This is the roof of a palm-sized inspection drone. It ties three posts together, runs over the circuit boards and limits the camera's tilt. Positions in mm from the rotors' midpoint, x aft; heights from the roof's underside.
- Posts, 3.5 mm across with M2 threads, at (−42.3, ±12.6) and (52.7, 0).
- The camera pivots at x −30, 11 mm below. Its barrel, 14.4 mm across, reaches 19.8 mm forward and must be able to tilt up 25°, but hardly more.
- A rubber grommet with a 5.5 mm neck, for thin sheet up to 1 mm, leads an antenna cable out at (45.3, 0).
- Four board screws end 1.6 mm below, at (±10, ±10). They may be leaned on.
- A thumb presses with 10 N in the middle.
- As light as possible; 300 a year.

With the board screws allowed as a rest, the plate needn't carry the thumb alone. It is routed from 0.8 mm glass-epoxy. Over 95 mm, a strip 22 mm wide would sink about 2.4 mm with clamped ends and more with free ones, so it closes the 1.6 mm gap and rests on the screws. Its edge and slots leave their tips only partly covered, so this is to be tested.

The outline is 31 mm wide at the front posts and narrows to under 10 mm at a waist, then widens a little round the grommet hole. A tapered window takes out more laminate.

The round notch at the nose has 10 mm radius, wider than the barrel. Its back edge lies at x −36.3, where the top of the barrel arrives between 25 and 26° of tilt, so the notch is also the stop. Two slots of 13.2 × 2.2 mm lie behind it.

CAD program (FreeCAD, mm):

```python
"""Top plate."""

import math
import FreeCAD as App
import Part
from FreeCAD import Vector

TOP_T = 0.8
FRONT_POST, REAR_POST = (-42.3, 12.6), 52.7
POSTS = [FRONT_POST, (FRONT_POST[0], -FRONT_POST[1]), (REAR_POST, 0)]
M2_CLEAR = 2.2
STRAP_SLOT, STRAP_SLOT_L, STRAP_SLOT_W = (-15.2, 9.1), 13.2, 2.2
TOP_WINDOW = [(9, -4.4, 0.8), (27.8, -1.2, 0.9), (27.8, 1.2, 0.9), (9, 4.4, 0.8)]
NOTCH_X, NOTCH_R = -36.3, 10
GROMMET_X = 45.3
GROMMET_HOLE = 5.5


def polar(r, angle, centre=(0, 0)):
    return centre[0] + r * math.cos(math.radians(angle)), centre[1] + r * math.sin(math.radians(angle))


def belt(circles):
    """The face inside a line drawn taut, anticlockwise, along circles (x, y, r); a negative r is a hollow curve."""
    def heading(a, b):
        lean = (b[2] - a[2]) / math.dist(a[:2], b[:2])
        return math.degrees(math.atan2(b[1] - a[1], b[0] - a[0]) - math.asin(round(lean) if abs(lean) > 1 - 1e-9 else lean))

    edges = []
    for before, here, after in zip(circles[-1:] + circles, circles, circles[1:] + circles[:1]):
        come, go, sense = heading(before, here), heading(here, after), math.copysign(1, here[2])
        middle = come + sense * (sense * (go - come) % 360) / 2
        start, via, end = (polar(here[2], a - 90, here) for a in (come, middle, go))
        edges.append(Part.Arc(Vector(*start), Vector(*via), Vector(*end)).toShape())
        onward = polar(after[2], go - 90, after)
        if math.dist(end, onward) > 1e-5:
            edges.append(Part.LineSegment(Vector(*end), Vector(*onward)).toShape())
    return Part.Face(Part.Wire(edges))


def corner(before, here, after):
    """The circle that rounds the corner (x, y, r) between its two neighbours."""
    a, b = ((Vector(*p[:2]) - Vector(*here[:2])).normalize() for p in (before, after))
    centre = Vector(*here[:2]) + (a + b).normalize() * (here[2] / math.sin(math.acos(a.dot(b)) / 2))
    return centre.x, centre.y, math.copysign(here[2], b.cross(a).z)


def rounded(points):
    return belt([corner(*three) for three in zip(points[-1:] + points, points, points[1:] + points[:1])])


def both_sides(half):
    return half + [(x, -y, r) for x, y, r in reversed(half) if y]


def slot(x, y, length, width):
    reach = (length - width) / 2
    return belt([(x - reach, y, width / 2), (x + reach, y, width / 2)])


line = [(REAR_POST, 2), (52.3, 6.2, 1), (31, 3.9, 60), (3, 12.2, 130), (FRONT_POST[0], 15.5)]
edge = [(REAR_POST, 0, 2.6), *(corner(*three) for three in zip(line, line[1:], line[2:])), (*FRONT_POST, 2.9), (NOTCH_X - NOTCH_R, 0, -NOTCH_R)]
plate = belt(both_sides(edge)).extrude(Vector(0, 0, TOP_T))

openings = [rounded(TOP_WINDOW)]
for y in (STRAP_SLOT[1], -STRAP_SLOT[1]):
    openings.append(slot(STRAP_SLOT[0], y, STRAP_SLOT_L, STRAP_SLOT_W))
cutters = [face.extrude(Vector(0, 0, TOP_T)) for face in openings]
for x, y in POSTS:
    cutters.append(Part.makeCylinder(M2_CLEAR / 2, TOP_T, Vector(x, y, 0)))
cutters.append(Part.makeCylinder(GROMMET_HOLE / 2, TOP_T, Vector(GROMMET_X, 0, 0)))

result = plate.cut(cutters)
Part.show(result)
```
